A shaft-mounted gearbox on a rail vehicle is kept from turning by an arm with a rubber bush, and this piece ties that bush to the welded chassis. The bush's M12 bolt runs parallel to the axle, 33 mm from the upright wall of a 120 mm high tube and level with its middle; the wall is flat over 100 mm. The bush is 30 mm long, bears endwise on the piece and pushes up or down with up to 2 kN, reversing with the drive, on 60 vehicles a year.

The force lies in the plane of a plate standing square to the tube, so a flat lug works at its stiffest. It is laser-cut from 15 mm S235 and welded on edge to the wall.

The thickness comes from the bolt and the offset. It gives the M12 thread 15 mm, so no nut is needed behind. The bush's middle also lies 22.5 mm from the plate's middle, which twists the lug by 45 N m; at the bolt hole, where 43 mm of height is left, that is about 17 MPa of shear.

Towards the tube the lug widens to 70 mm, inside the flat of the wall, for a long weld. Bending there is only 2 kN x 33 mm, about 5 MPa. The free end is rounded and reaches 24 mm past the bolt.

The model, in CadQuery:

```python
"""Torque lug."""

import cadquery as cq

CROSS_GAP = 276
ARM_L = 105
LUG_T, LUG_H = 15, 70

reach = CROSS_GAP / 2 - ARM_L

lug = (
    cq.Workplane("YZ")
    .polyline([(reach, -LUG_H / 2), (reach, LUG_H / 2), (-24, 22), (-24, -22)])
    .close()
    .extrude(LUG_T)
    .edges("|X and <Y")
    .fillet(12)
    .cut(cq.Workplane("YZ").circle(12 / 2).extrude(LUG_T))
)

result = lug
```
